- Hard upper body of a beetle-shaped cat toy: shows a glossy head and a back pattern that can't wear off, and closes the works from above.
- Datum in mm: floor z 0, nose y 0, centreline x 0.
- Soft skin, 0.7 thick, is moulded onto it. The finished back is 15.4 wide, y 8.3–43.9, top z 16.9.
- ABS housing below: seam z 9.7; 12.9 wide under the head (y 1.8–12.7), at most 11 behind it; holes 1.25 at x ±5.2, y 8, and 2.6 at y 39.8, free down to z 8.6.
- Must hold down the motor (6 diameter, axis z 7.8, y 8–18) and the switch (8.5 wide, top z 9.2, y 21.2, pins within x ±2.8).
- Must clear the motor's off-centre weight, which swings at radius 2.9 about the motor's axis, y 4.65–7.25, and so rises to z 10.7 inside the head.
- Cell 11.6x5.4 on edge, centre y 31.1, z 8.35, must not rise.
- Contacts at x ±3.6, y 31.1, top z 13.1, must stay down.
- Knocks and claws, 150 Hz shaking; 300,000 a year.

A pattern that can't wear off has to be part of the plastic. So the back carries a raised fishbone, 0.55 mm above the surface under the skin, and the soft skin fills the fields beside it. Its four pairs of branches also key the skin. ABS gives the gloss and cements to the housing. It is injection moulded and opens straight down, with no slides.

The roof is 1.0 mm thick under the skin, the head 1.1 mm, and the flanks thicken to 2 mm or more at the seam, because the housing is narrower. Ribs from the roof hold the works down. Two close over the motor, two prongs press on the switch outside its pins, two ribs stop the cell, and two pads sit 0.2 mm above the contacts. Small beads on the motor ribs and prongs overlap by 0.04 mm and crush, which takes up moulding tolerance.

Two pegs, 1.0 mm wide, locate the head. A 2.4 mm post locates the tail.

The head has to be glossy, and about 0.6 mm is the thickest rib that its 1.1 mm wall hides. A motor rib of 1.2 mm at the wall, or peg posts of 1.6 mm, would show as sink marks. So the front motor rib and both posts are 0.5 mm thick along y at their lower ends, which draft brings to at most 0.6 mm at the wall. The pegs below the posts are blades to match, 1.0 mm along x and 0.5 mm along y. Their corners reach 0.56 mm from the middle, which leaves 0.07 mm in the 1.25 mm holes. The ribs behind the head are 1.1 mm thick, because the fishbone may show a slight sink.

CAD program (CadQuery, mm):

```python
"""Shell."""

import math
import cadquery as cq

BACK = dict(base=9.0, top=16.9, front=8.3, widest=21.5, crown=24.5, rear=43.9, half_width=7.7, fullness=(2.7, 3.0),
            shoulder=0.65, front_slope=(0.03, 0.45), side_slope=(0.02, 0.7), rear_slope=(0.03, 0.32))
HEAD = dict(base=9.7, top=16.6, front=1.2, widest=8.0, crown=8.4, rear=13.3, half_width=7.0, fullness=(1.75, 2.0),
            shoulder=0.6, front_slope=(0.16, 0.43), side_slope=(0.02, 0.68), rear_slope=(0.03, 0.5))
SEAM_Z = HEAD["base"]  # the shell sits on the housing here
SKIN = 0.7
WALL = 1.1
BACK_WALL, HEAD_WALL = 1.0, 1.1
HEAD_RIB = 0.5  # ribs and posts in the glossy head, at their feet: draft brings them to 0.6 at the wall, which hides no more
LAND = 0.55  # width of the cemented seam, and of the skin's hem under the head
DRAFT, RIB_DRAFT = 1.0, 0.5
PLAY = 0.05  # a side, for cement and along the soft skin
FIT, ROOM = 0.1, 0.2  # a side round a bought part, and where the sizes of two mouldings add up
BEAD_R, BEAD_GAP, BEAD_BITE = 0.3, 0.15, 0.04  # small beads on the shell's ribs crush where the mouldings run tight
LEAD_IN = 0.3
STRIPE_NECK, STRIPE_TAIL, STRIPE_END_Y = (4.9, 10.5), (2.6, 40.8), 41.8
STRIPE_STEP = 0.15  # the skin stands this much proud of it
BRANCHES = [  # root, knee and tip of each
    ((3.2, 17.3), (5.4, 18.7), (6.5, 20.4)),
    ((2.7, 22.7), (4.9, 24.0), (6.1, 25.7)),
    ((2.2, 28.5), (4.5, 29.7), (5.8, 31.4)),
    ((2.1, 35.0), (4.0, 36.2), (5.1, 37.9)),
]
BRANCH_WIDTHS = (1.8, 1.2, 0.5)
BRANCH_RADII = (0.5, 3.0, 0.2)
PIP_COUNT, PIP_FIRST_Y, PIP_PITCH, PIP_R, PIP_H = 6, 21.6, 3.7, 0.75, 0.35
MOTOR_D = 6.0
MOTOR_L = 10.0
SWITCH_H = 3.5
CELL_D = 11.6
NUT_D, NUT_H = 2.6, 3.0  # knurled heat-set insert M1.6, at the size of its hole
BELLY_Z = 3.4
HULL = [  # y, half width at the seam, lean of the wall, radius of the bilge
    (3.1, 4.4, DRAFT, 3.6),
    (14.5, 4.5, DRAFT, 3.6),
    (17.0, 5.0, 9, 3.4),
    (19.4, 5.5, 4, 2.4),
    (23.0, 5.5, 4, 2.4),
    (26.0, 5.35, 11, 2.0),
    (35.8, 4.8, 6, 1.6),
    (42.6, 2.5, 3, 1.3),
]
CHIN_R, TAIL_R = 1.5, 0.9
MOTOR_Y, MOTOR_Z = 8.0, 7.8  # front face of the can, and its axis
SADDLE_YS = (9.4, 15.8)
MOTOR_RIB_L = 4.8
SWITCH_Y = 21.2
SWITCH_Z = 5.7
SWITCH_TOP_Z = SWITCH_Z + SWITCH_H
PRONG_X, PRONG_SIZE, WEB_L = 3.6, (1.1, 1.6), 1.8  # two prongs of the shell hold the switch down beside its pins
CELL_Y, CELL_Z = 31.1, 8.35
BAY_R = CELL_D / 2 + FIT
CRADLE_R = CELL_D / 2 + PLAY
CELL_RIB_OFFSET, CELL_RIB_L, CELL_SEAT_W = 3.6, 4.0, 5.0
DOOR_Z = 5.6
LEDGE_Z = DOOR_Z + 0.6  # the contacts stand on this level
SCREW_Y = 39.8
POST_D, POST_Z = NUT_D - 2 * FIT, DOOR_Z + NUT_H + LEAD_IN  # the shell's tail post enters the nut's hole from above
PEG_X = 5.2
PEG_Y = 8.0
PEG_L, PEG_POST_L = 1.0, 2.2  # along x; both are as thin as the head's ribs along y
CONTACT_H = 6.9
CONTACT_X = 3.6  # its back lies on the wall here
RISE = BACK["top"] - BELLY_Z
FLARE = RISE * math.tan(math.radians(RIB_DRAFT))  # a rib gains this much a side over its height


def ease(t, a, b, c, d):
    """A cubic Bezier curve's value."""
    return (1 - t) ** 3 * a + 3 * t * (1 - t) ** 2 * b + 3 * t * t * (1 - t) * c + t**3 * d


def oval_point(angle, a, b, fullness):
    """A point on a superellipse with half axes a and b."""
    c, s = math.cos(math.radians(angle)), math.sin(math.radians(angle))
    reach = (abs(c) ** fullness + abs(s) ** fullness) ** (-1 / fullness)
    return a * c * reach, b * s * reach


def contour(dome, t=0.0, inset=0.0):
    """The level line of a dome, from t = 0 at its foot to 1 at its crown. It starts at the rear."""
    def left(slope):
        return ease(t, 1, 1 - slope[0], slope[1], 0)

    crown = dome["crown"]
    front = crown + (dome["front"] + inset - crown) * left(dome["front_slope"])
    rear = crown + (dome["rear"] - inset - crown) * left(dome["rear_slope"])
    widest = crown + (dome["widest"] - crown) * left((0, 0))
    half_width = (dome["half_width"] - inset) * left(dome["side_slope"])
    z = dome["base"] + (dome["top"] - inset - dome["base"]) * ease(t, 0, dome["shoulder"], 1, 1)
    points = []
    for angle in range(0, 360, 15):
        behind = not 90 < angle < 270
        fullness = 2 + (dome["fullness"][behind] - 2) * (1 - t * t)
        along, across = oval_point(angle, rear - widest if behind else widest - front, half_width, fullness)
        points.append(cq.Vector(across, widest + along, z))
    return cq.Edge.makeSpline(points, periodic=True, parameters=list(range(len(points) + 1)))


def dome_body(dome, inset=0.0):
    """The dome as a solid, less a wall of that inset."""
    wires = [cq.Wire.assembleEdges([contour(dome, 0.98 * k / 12, inset)]) for k in range(13)]
    return cq.Workplane(obj=cq.Solid.makeLoft(wires))


def above_seam():
    """All the space above the seam."""
    return cq.Workplane("XY", origin=(0, 0, SEAM_Z)).box(100, 100, 100, centered=(True, True, False))


def hull_plan(inset):
    """The housing's rim as a face on z = 0."""
    side = [(half - inset, y) for y, half, *_ in HULL]
    side[0], side[-1] = (side[0][0], side[0][1] + inset), (side[-1][0], side[-1][1] - inset)
    return (
        cq.Sketch()
        .polygon([*side, *[(-x, y) for x, y in reversed(side)], side[0]])
        .vertices("<Y")
        .fillet(CHIN_R - inset)
        .reset()
        .vertices(">Y")
        .fillet(TAIL_R - inset)
        .reset()
    )


def stripe_plan():
    """The fishbone from above."""
    side = [(*STRIPE_NECK, 0)]
    up = cq.Vector(0, 0, 1)
    for root, knee, tip in BRANCHES:
        root, knee, tip = cq.Vector(*root), cq.Vector(*knee), cq.Vector(*tip)
        across = (cq.Vector(0, 1), up.cross((tip - root).normalized()), up.cross((tip - knee).normalized()))
        stations = list(zip((root, knee, tip), across, BRANCH_WIDTHS, BRANCH_RADII))
        for way, run in ((-1, stations), (1, reversed(stations))):
            for middle, normal, width, radius in run:
                corner = middle + normal * (way * width / 2)
                side.append((corner.x, corner.y, radius))
    side.append((*STRIPE_TAIL, 2 * BRANCH_RADII[0]))
    corners = [*side, (0, STRIPE_END_Y, BRANCH_RADII[1]), *[(-x, y, radius) for x, y, radius in reversed(side)]]

    plan = cq.Workplane("XY", origin=(0, 0, SEAM_Z)).moveTo(*STRIPE_NECK)
    for before, (x, y, radius), after in zip(corners, corners[1:], corners[2:]):
        corner = cq.Vector(x, y)
        back = (cq.Vector(*before[:2]) - corner).normalized()
        onward = (cq.Vector(*after[:2]) - corner).normalized()
        setback = radius / math.tan(back.getAngle(onward) / 2)
        start, end = corner + back * setback, corner + onward * setback
        plan = plan.lineTo(start.x, start.y).tangentArcPoint((end.x, end.y), relative=False)
    return plan.lineTo(*corners[-1][:2]).close()


def shell_core_body():
    """What the skin lies on: the head, and the back less the skin's thickness."""
    return dome_body(BACK, SKIN).intersect(above_seam()).union(dome_body(HEAD))


def pips():
    """The row of small bumps along the spine."""
    back = dome_body(BACK, STRIPE_STEP).val()
    balls = cq.Workplane("XY")
    for k in range(PIP_COUNT):
        y = PIP_FIRST_Y + k * PIP_PITCH
        plumb = cq.Edge.makeLine(cq.Vector(0, y, SEAM_Z), cq.Vector(0, y, BACK["top"]))
        spine = max(vertex.Z for vertex in plumb.intersect(back).Vertices())
        plane = cq.Plane(origin=(0, y, spine + PIP_H - PIP_R), xDir=(0, 0, -1), normal=(1, 0, 0))
        balls = balls.add(cq.Workplane(plane).sphere(PIP_R))
    return balls


def shell_outside():
    """The shell as a solid block."""
    return (
        dome_body(BACK, STRIPE_STEP)
        .intersect(stripe_plan().extrude(BACK["top"]))
        .union(shell_core_body())
        .union(pips())
    )


def both_sides(x, y):
    return [(x, y), (-x, y)]


def drafted_ribs(length, width, z, middles):
    """Ribs of that size at their feet, which widen upward from z."""
    rib = (
        cq.Workplane("XY")
        .rect(length, width)
        .workplane(offset=RISE)
        .rect(length + 2 * FLARE, width + 2 * FLARE)
        .loft(ruled=True)
        .val()
    )
    return cq.Workplane("XY", origin=(0, 0, z)).pushPoints(middles).eachpoint(lambda loc: rib.moved(loc), True)


def shell_ribs():
    """All that hangs from the roof, drawn on up through it."""
    # two ribs close over the motor
    front_y, rear_y = SADDLE_YS
    ribs = drafted_ribs(MOTOR_RIB_L, HEAD_RIB, SEAM_Z + LEAD_IN, [(0, front_y)])  # the front one is in the head
    ribs = ribs.union(drafted_ribs(MOTOR_RIB_L, WALL, SEAM_Z + LEAD_IN, [(0, rear_y)]))
    across_motor = cq.Workplane("XZ", origin=(0, MOTOR_Y, MOTOR_Z))
    bead = across_motor.center(0, MOTOR_D / 2 - BEAD_BITE + BEAD_R).circle(BEAD_R).extrude(-MOTOR_L)
    motor = cq.Workplane("XZ", origin=(0, MOTOR_Y, MOTOR_Z)).circle(MOTOR_D / 2 + BEAD_GAP).extrude(-MOTOR_L)
    ribs = ribs.cut(motor.cut(bead))

    # two ribs stop the cell
    cell_ribs = [(0, CELL_Y - CELL_RIB_OFFSET), (0, CELL_Y + CELL_RIB_OFFSET)]
    ribs = ribs.union(drafted_ribs(CELL_RIB_L, WALL, CELL_Z + BAY_R / 2, cell_ribs))

    # prongs hold the switch down
    ribs = ribs.union(drafted_ribs(*PRONG_SIZE, SWITCH_TOP_Z + BEAD_GAP, both_sides(PRONG_X, SWITCH_Y)))
    ribs = ribs.union(
        cq.Workplane("XZ", origin=(0, SWITCH_Y, 0))
        .pushPoints(both_sides(PRONG_X, SWITCH_TOP_Z - BEAD_BITE + BEAD_R))
        .circle(BEAD_R)
        .extrude(WALL / 2, both=True)
    )

    # webs tie the prongs and the tail post to the wall
    ribs = ribs.union(drafted_ribs(WEB_L, WALL, SEAM_Z + LEAD_IN, both_sides(PRONG_X + WEB_L / 2, SWITCH_Y)))
    ribs = ribs.union(drafted_ribs(WEB_L, WEB_L, SEAM_Z + LEAD_IN, [(0, SCREW_Y + POST_D / 2)]))

    # pads keep the contacts in their grooves
    ribs = ribs.union(
        drafted_ribs(WEB_L, WALL, LEDGE_Z + CONTACT_H + ROOM, both_sides(CONTACT_X + LEAD_IN, CELL_Y))
    )

    # posts carry the pegs
    ribs = ribs.union(drafted_ribs(PEG_POST_L, HEAD_RIB, SEAM_Z, both_sides(PEG_X + LEAD_IN, PEG_Y)))

    # the tail post locates the tail
    post = cq.Solid.makeCone(POST_D / 2, POST_D / 2 + FLARE, RISE, pnt=cq.Vector(0, SCREW_Y, POST_Z))
    return ribs.union(cq.Workplane(obj=post))


def shell_room():
    """The hollow under the back and the head, between the ribs."""
    return (
        cq.Workplane("XY", origin=(0, 0, SEAM_Z - LEAD_IN))
        .placeSketch(hull_plan(LAND))
        .extrude(BACK["top"] - BACK["base"], taper=DRAFT)
        .intersect(dome_body(BACK, SKIN + BACK_WALL))
        .union(dome_body({**HEAD, "base": SEAM_Z - LEAD_IN / 2}, HEAD_WALL))
        .cut(shell_ribs())
        # room over the cell, so that the door always shuts
        .union(cq.Workplane("YZ", origin=(0, CELL_Y, CELL_Z)).cylinder(CELL_SEAT_W, CRADLE_R + ROOM))
        .intersect(above_seam())
    )


def shell_stubs():
    """What reaches down into the housing: prongs, tail post and pegs."""
    return (
        cq.Workplane("XY", origin=(0, 0, SEAM_Z - WALL))
        .pushPoints(both_sides(PEG_X, PEG_Y))
        .box(PEG_L, HEAD_RIB, WALL, centered=(True, True, False))
        .faces("<Z")
        .edges()
        .chamfer(LEAD_IN / 2)
        .union(shell_ribs().cut(above_seam()))
    )


result = shell_outside().cut(shell_room()).union(shell_stubs())
```
